The upper arm of our desktop robot ends in two elbow plates, hollow and open outward. Design the cover that closes either plate.

Measure from the elbow axis at the plate's rim: y points away from the shoulder, z outward.

- Rim outline: a circle of 18.9 radius at the origin and one of 21.9 at (0, -57.6), joined by tangents.
- Lip: 1.2 high, 1.2 inside that outline.
- Holes of 1.6, level with the lip's top: (±15.5, -11.7), (17.2, -59.9), (-17.2, -56.1).
- Stiffening ribs inside the plate: up to z = 4.2, within x ±12.7 and y -74 to -15.
- In one plate, two lead connectors up to z = 5.35, within x ±10.8 and y -40 to -28. The cover must stop them lifting.

It carries no arm load, only knocks. The elbow moves past people's hands, so no sharp edges. Quantity: 6,000 a year, two per arm.

Both plates have the same outline and holes, so a single moulded PC-ABS cover serves both. It has no undercut, and its mould needs no slide.

The cover follows the pear-shaped rim, 98 mm long and 44 mm wide. Its depth is 7.7 mm: 5.35 mm for the connectors, 0.25 mm of play and a 2.1 mm wall. That leaves 1.4 mm above the plate's ribs, so only the connectors come near the ceiling.

For the hands that pass it, the edge bevels in by 4 mm over 5 mm of height, with 1.5 mm radii at the creases. Below the bevel a straight skirt of 2.6 mm ends 0.1 mm short of the plate, as a fine seam line, and the cover seats on the lip. Its 1.05 mm land goes round the lip and locates the cover sideways.

Four 2 mm tapping screws hold it. Their heads sink into 4.1 mm wells, over floors 1.7 mm thick. All four lie within 5 mm of the edge, so their bosses merge with the wall. But the wells also cut through the bevel there, which alone would leave each mouth a sharp edge of about 39° on its outer side, where hands pass. All four mouths are therefore rounded by 0.5 mm. At the two wells nearest the elbow axis this lowers the outer side from z = 5.1 to 4.2, and the screw heads reach z = 4.6, but all four heads still lie at least 0.9 mm beneath the bevel's surface.

CAD program (FreeCAD, mm):

```python
"""Elbow cover."""

import math

import FreeCAD as App
import Part
from FreeCAD import Vector

UPPER_LENGTH = 100
THIN = 2.1
DRAFT = 0.6
CORE_DRAFT = 1.1
LIP = 1.2
LAND = 1.05
REVEAL = 0.1
BEVEL_RISE = 5
CREASE_R = 1.5
COVE = 1.2
MOUTH_R = 0.5  # at the mouths of the screw wells, which cut through the bevel
CLEAR_D, WELL_D, WELL_BOSS_D, WELL_FLOOR = 2.3, 4.1, 6.2, 1.7  # screw wells
KNEE = (20, 46)
KNEE_R = 22.3
PLATE_R, PLATE_SEAM, PLATE_FACE, BEVEL = 19.3, 37.8, 45.5, 4
PLATE_SCREWS = [(15.5, -11.7), (-15.5, -11.7), (17.2, -59.9), (-17.2, -56.1)]
PLATE_LENGTH = math.hypot(KNEE[0], UPPER_LENGTH - KNEE[1])


def lean(height, draft=DRAFT):
    return height * math.tan(math.radians(draft))


def polar(r, angle, centre, z=0):
    return Vector(centre[0] + r * math.cos(math.radians(angle)), centre[1] + r * math.sin(math.radians(angle)), z)


def belt(circles, z):
    """The outline stretched round circles (x, y, r), given anticlockwise, at height z."""
    pairs = list(zip(circles, circles[1:] + circles[:1]))
    normals = [math.degrees(math.atan2(b[1] - a[1], b[0] - a[0])
                            - math.acos((a[2] - b[2]) / math.hypot(b[0] - a[0], b[1] - a[1]))) for a, b in pairs]
    edges = []
    for (a, b), before, after in zip(pairs, normals[-1:] + normals, normals):
        sweep = (after - before) % 360
        start, middle, end = [polar(a[2], before + sweep * k / 2, a, z) for k in range(3)]
        edges.append(Part.Arc(start, middle, end).toShape())
        edges.append(Part.LineSegment(end, polar(b[2], after, b, z)).toShape())
    return Part.Wire(edges)


def plate_outline(inset, z=0):
    """An elbow plate where its cover meets it."""
    inset += lean(PLATE_SEAM)
    return belt([(0, 0, PLATE_R - inset), (0, -PLATE_LENGTH, KNEE_R - inset)], z)


def stack(outline, levels):
    """A ruled body through outline(inset, z) at each level (z, inset)."""
    return Part.makeLoft([outline(inset, z) for z, inset in levels], True, True)


def bevelled(inset, face, bevel, rise=BEVEL_RISE):
    """Levels of a drafted wall that bevels in to a flat face, or of the surface that lies inset inside it."""
    slope = math.atan2(bevel, rise)
    knee, top, draft = face - rise - inset * math.tan(slope / 2), face - inset, CORE_DRAFT if inset else DRAFT
    return [(0, inset), (knee, inset + lean(knee, draft)),
            (top, lean(knee) + bevel + inset * math.tan(math.radians(45) - slope / 2))]


def soften(body, inset):
    """On a wall's outer or inner skin, rounds the two creases of a bevel."""
    level = [edge for edge in body.Edges if edge.BoundBox.ZLength < 0.01 < abs(edge.CenterOfMass.z)]
    return body.makeFillet(COVE if inset else CREASE_R, level)


def wall_bosses(spots, d, outline, tip, root):
    """In a room with this outline: screw bosses, run fully into the wall so that they leave no slit."""
    bosses = []
    for x, y in spots:
        wall = outline.distToShape(Part.Vertex(x, y, 0))[1][0][0]
        beyond = polar(d, math.degrees(math.atan2(wall.y - y, wall.x - x)), (x, y))
        bosses.append(stack(lambda r, z: belt([(x, y, r), (beyond.x, beyond.y, r)], z),
                            [(tip, d / 2), (root, d / 2 + lean(root - tip))]))
    return bosses


def wells(spots, seat, mouth):
    """Screw pockets from mouth down to a floor that bears on the other piece at seat."""
    floor = seat + WELL_FLOOR
    pockets = []
    for x, y in spots:
        pockets.append(Part.makeCone(WELL_D / 2, WELL_D / 2 + lean(mouth - floor), mouth - floor, Vector(x, y, floor)))
        pockets.append(Part.makeCylinder(CLEAR_D / 2, floor - seat, Vector(x, y, seat)))
    return pockets


def cover_form(outline, depth, bevel, inset):
    return soften(stack(outline, bevelled(inset, depth, bevel)), inset)


def make_cover(outline, depth, bevel, screws):
    room = cover_form(outline, depth, bevel, THIN)
    for boss in wall_bosses(screws, WELL_BOSS_D, outline(THIN), LIP, depth):
        room = room.cut(boss)
    room = room.fuse(stack(outline, [(0, LAND), (LIP, LAND + 0.02)])).removeSplitter()

    cover = cover_form(outline, depth, bevel, 0)
    cover = cover.cut(Part.makeBox(60, 120, 1 + REVEAL, Vector(-30, -90, -1)))
    cover = cover.cut(room)
    for pocket in wells(screws, LIP, depth + 1):  # past the face, for a clean rim to round
        cover = cover.cut(pocket)

    rims = []
    for edge in cover.Edges:
        middle = edge.valueAt((edge.FirstParameter + edge.LastParameter) / 2)
        if (edge.BoundBox.ZMin > LIP + WELL_FLOOR + 0.1
                and min(math.hypot(middle.x - x, middle.y - y) for x, y in screws) < WELL_D / 2 + 0.1):
            rims.append(edge)
    return cover.makeFillet(MOUTH_R, rims)


ELBOW_COVER = (plate_outline, PLATE_FACE - PLATE_SEAM, BEVEL, PLATE_SCREWS)

result = make_cover(*ELBOW_COVER)
Part.show(result)
```
